Rotating shoulder housing of a 35 kg robot arm, 150 a year. Datum: the vertical J1 axis at the housing's underside; x forward, z up.

Below: a drive plate with M16 screws at (−118, −110), (134, −100), (122, 170), (−122, 170), and 10 mm dowels at (70, −112), (−60, 176). J1 peak: 2,500 N m.

Side: the J2 reducer seats at y = −135, axis x = 75, z = 190. Spigot 220, twelve M10 on 246, flange 270. J2 peak: 2,940 N m. The arm sweeps beyond y = −172. Its buffer needs two M16 stop screws, 168 mm from J2 at −75.5° and −150.5° from +x.

Inside: the J1 motor, 110 mm square, stands up through the underside at (−57, 57), turned 45° about its axis, 205 high. The J2 motor, also 110 square, lies at x = 75, z = 110, from y = −50 to 220. Both must be changeable in place. Coolant splashes.

Two motors and a reducer need a closed, light box with odd walls. That means a casting, and at 150 a year a sand casting in A356 round one core, milled on three sides and drilled from two more.

Most walls are 10 mm. The reducer's wall and the floor are 24 mm, where the torque enters. J2's peak puts 2,940 / (12 × 0.123) = 2.0 kN on each M10 screw, held by friction. Their threads are 18 mm deep. J1's peak asks about 22 kN of clamping from each M16 at a friction of 0.15.

The side opposite the reducer is open at y = 236, with six M6 threads for a lid. J2's motor slides straight out there. J1's has little room above it and must be tilted out, which is still to be tried.

The underside is milled whole and bedded on anaerobic flange sealant, which leaves metal on metal for the friction under the M16 screws. Coring the middle back 1.5 mm would save some cutting, but that stretch would run out at both flanks and leave two slots, 1.5 mm high and 240 mm long, that let coolant in to the J1 motor. Six fixture holes lie under the reducer's flange, which covers them later. The crown has an M12 thread for a lifting eye, at x = 75, y = −70. The 10 mm wall alone would give it only about 6 mm of bite, so it runs through a boss on the inside, with 22 mm of thread. The eye's 30 mm collar sits on a 32 mm spot face; 24 mm would be too narrow. As the crown slopes, that face cuts up to 6 mm into the wall, so the boss is 40 mm wide. It stands 7 mm behind the reducer, which reaches in to y = −97.

An M12 eye carries 340 kg straight up: 3.3 kN on half of π × 12 × 20 mm² of thread is 9 N/mm², little for A356. It lifts the housing with both drives, about 100 kg, but not the whole arm, which rises far above it. When the eye is out, a collared plug with thread sealant shuts the thread.

Three M10 service threads in the crown and two M12 in the flank also go right through the wall, and would let coolant in. Each is shut by a headless screw plug with thread sealant. A fitting's screw that takes a plug's place is sealed likewise. The M16 threads, for the stop screws and in the floor, are deeper than the 24 mm there and come through as well; thread locker on their screws seals them.

The model, in CadQuery:

```python
"""Turret. Its z starts at the arm's foot, 235 mm below the housing's underside."""

import math
import cadquery as cq

PITCH = {6: 1, 10: 1.5, 16: 2}
LEAD_IN = 0.4  # on milled bores
TIE_HOLE, TIE_RECESS, DRILL_POINT = 7, (17, 5), 0.3  # holes for a fixture's screws


def ring(d, n, start=0, about=(0, 0)):
    """n places on a circle of diameter d."""
    return [polar(d / 2, start + k * 360 / n, about) for k in range(n)]


def polar(r, angle, about=(0, 0)):
    return about[0] + r * math.cos(math.radians(angle)), about[1] + r * math.sin(math.radians(angle))


J2_OUT, J2_UP = 75, 425
MAIN_PCD, MAIN_M, MAIN_SPIGOT_D = 246, 10, 220
TURRET_ROWS = [(-148, [(-112, 255, 45), (108, 255, 50), (152, 375, 60), (75, 425, 140), (-108, 310, 45)]),
               (-16, [(-118, 250, 45), (115, 250, 48), (166, 368, 56), (75, 416, 130), (-126, 402, 45)]),
               (116, [(-120, 250, 45), (115, 250, 48), (192, 357, 46), (75, 402, 117), (-176, 434, 42)]),
               (248, [(-104, 262, 45), (82, 262, 45), (224, 344, 33), (75, 384, 100), (-218, 437, 38)])]
TURRET_WALL, TURRET_FLOOR, TURRET_FLOOR_T, TURRET_FRONT, TURRET_RIM = 10, 235, 24, 236, 22
SEAT_Y, SEAT_T = -135, 24  # the wall that carries the J2 reducer
TURRET_HATCH = [(-80, -38, 45), (75, -45, 45), (75, 100, 45), (-87, 90, 50)]  # the opening in the floor, round the J1 motor
TURRET_SCREWS = [(-118, -110), (134, -100), (122, 170), (-122, 170)]
TURRET_DOWELS, TURRET_DOWEL, TURRET_DOWEL_IN = [(70, -112), (-60, 176)], 10, 14  # pressed home in the turret's floor
TURRET_TIES = [polar(MAIN_PCD / 2, a, (J2_OUT, J2_UP)) for a in range(180, 360, 30)]  # for the milling fixture, under the reducer's flange
TURRET_PLUG, TURRET_PADS = (75, -70), [(30, -72), (2, -72), (-26, -80)]  # plugged thread for a lifting eye, and three service threads on the crown, plugged too
TURRET_FLANK = [((-75, 372), 216), ((20, 372), 225)]  # two more on its flank, and how far out that lies there
EYE_SEAT, EYE_FACE, EYE_BOSS, EYE_THREAD = 551, 32, 40, 22  # level and width of the lifting eye's spot face, width of its boss inside, and length of its thread
STOP_R, STOP_AT = 168, (-75.5, -150.5)  # J2 stop screws
LID = [(-100, 281, 45), (80, 281, 45), (221, 345, 34), (75, 385, 101), (-214, 437, 38)]
LID_SCREWS = [(-108, 250), (90, 250), (241, 345), (75, 474), (-80, 468), (-236, 446)]


def across(y):
    """The workplane at y, with x and z as its coordinates; its normal is -y."""
    return cq.Workplane("XZ", origin=(0, y, 0))


def level(z):
    return cq.Workplane("XY", origin=(0, 0, z))


def belt(workplane, circles, wall=0):
    """The outline that a belt takes round circles (u, v, r), anticlockwise. With wall, that far inside."""
    circles = [(u, v, r - wall) for u, v, r in circles]
    pairs = list(zip(circles, circles[1:] + circles[:1]))
    normals = [math.degrees(math.atan2(b[1] - a[1], b[0] - a[0]) - math.acos((a[2] - b[2]) / math.dist(a[:2], b[:2]))) for a, b in pairs]
    outline = workplane.moveTo(*polar(circles[0][2], normals[-1], circles[0]))
    for k, (a, b) in enumerate(pairs):
        first, last = normals[k - 1], normals[k]
        wrap = (last - first) % 360
        outline = outline.threePointArc(polar(a[2], first + wrap / 2, a), polar(a[2], last, a))
        if k < len(pairs) - 1:
            outline = outline.lineTo(*polar(b[2], last, b))
    return outline.close()


def skin(rows, wall=0):
    """A body lofted through rows (place, circles); with wall, the room inside it."""
    return cq.Workplane(obj=cq.Solid.makeLoft([belt(across(y), circles, wall).val() for y, circles in rows]))


def block(y0, y1, z0, z1):
    return cq.Workplane("XY", origin=(0, y0, z0)).box(600, y1 - y0, z1 - z0, centered=(True, False, False))


def tap_drill(m):
    return round(m - PITCH[m] + 0.01, 1)


def tap(workplane, places, m, depth):
    """A blind thread at its major diameter; under it the tap drill goes three pitches further."""
    thread = workplane.pushPoints(places).circle(m / 2).extrude(depth)
    drilled = depth + math.copysign(3 * PITCH[m], depth)
    return thread.union(workplane.pushPoints(places).circle(tap_drill(m) / 2).extrude(drilled))


def crown(x):
    """The height of the turret's crown beside the J2 reducer."""
    return J2_UP + math.sqrt(136 ** 2 - (x - J2_OUT) ** 2)


floor = TURRET_FLOOR + TURRET_FLOOR_T
core = (
    skin(TURRET_ROWS, TURRET_WALL)
    .intersect(block(SEAT_Y + SEAT_T, TURRET_FRONT - 18, floor, 600))
    .union(belt(across(TURRET_FRONT - 30), LID, TURRET_RIM + 2).extrude(-40))
    .union(belt(level(TURRET_FLOOR - 10), TURRET_HATCH).extrude(TURRET_FLOOR_T + 15))
    # leaves the lifting eye's boss
    .cut(level(EYE_SEAT - EYE_THREAD).center(*TURRET_PLUG).circle(EYE_BOSS / 2).extrude(600 - EYE_SEAT + EYE_THREAD))
)

axis = (J2_OUT, J2_UP)
turret = skin(TURRET_ROWS).intersect(block(SEAT_Y, TURRET_FRONT, TURRET_FLOOR, 600)).cut(core)

# the reducer's seat with its lead-in
r = MAIN_SPIGOT_D / 2
turret = turret.cut(
    cq.Workplane("XY", origin=(J2_OUT, SEAT_Y, J2_UP))
    .polyline([(0, 0), (r + LEAD_IN, 0), (r, LEAD_IN), (r, SEAT_T + 1), (0, SEAT_T + 1)])
    .close()
    .revolve(360, (0, 0, 0), (0, 1, 0))
)
turret = turret.cut(tap(across(SEAT_Y), ring(MAIN_PCD, 12, 15, axis), MAIN_M, -18))

# the heads of the fixture's screws lie in a drilled recess, under the face that is cut
d, deep = TIE_RECESS
for x, z in TURRET_TIES:
    turret = turret.cut(
        cq.Workplane("XY", origin=(x, SEAT_Y, z))
        .polyline([(0, 0), (d / 2, 0), (d / 2, deep), (0, deep + DRILL_POINT * d)])
        .close()
        .revolve(360, (0, 0, 0), (0, 1, 0))
    )
turret = turret.cut(across(SEAT_Y).pushPoints(TURRET_TIES).circle(TIE_HOLE / 2).extrude(-SEAT_T))

turret = (
    turret
    .cut(tap(across(SEAT_Y), [polar(STOP_R, a, axis) for a in STOP_AT], 16, -28))
    .cut(tap(across(TURRET_FRONT), LID_SCREWS, 6, 12))
    .cut(tap(level(TURRET_FLOOR), TURRET_SCREWS, 16, 29))
    .cut(level(TURRET_FLOOR).pushPoints(TURRET_DOWELS).circle(TURRET_DOWEL / 2).extrude(TURRET_DOWEL_IN))
    .cut(level(EYE_SEAT).center(*TURRET_PLUG).circle(EYE_FACE / 2).extrude(12))
    .cut(level(EYE_SEAT).center(*TURRET_PLUG).circle(12 / 2).extrude(-EYE_THREAD - 1))
)
for x, y in TURRET_PADS:
    turret = turret.cut(cq.Workplane("XY", origin=(x, y, crown(x) - 22)).circle(10 / 2).extrude(32))
for (y, z), x in TURRET_FLANK:
    turret = turret.cut(cq.Workplane("YZ", origin=(x - 13, y, z)).circle(12 / 2).extrude(16))

result = turret
```
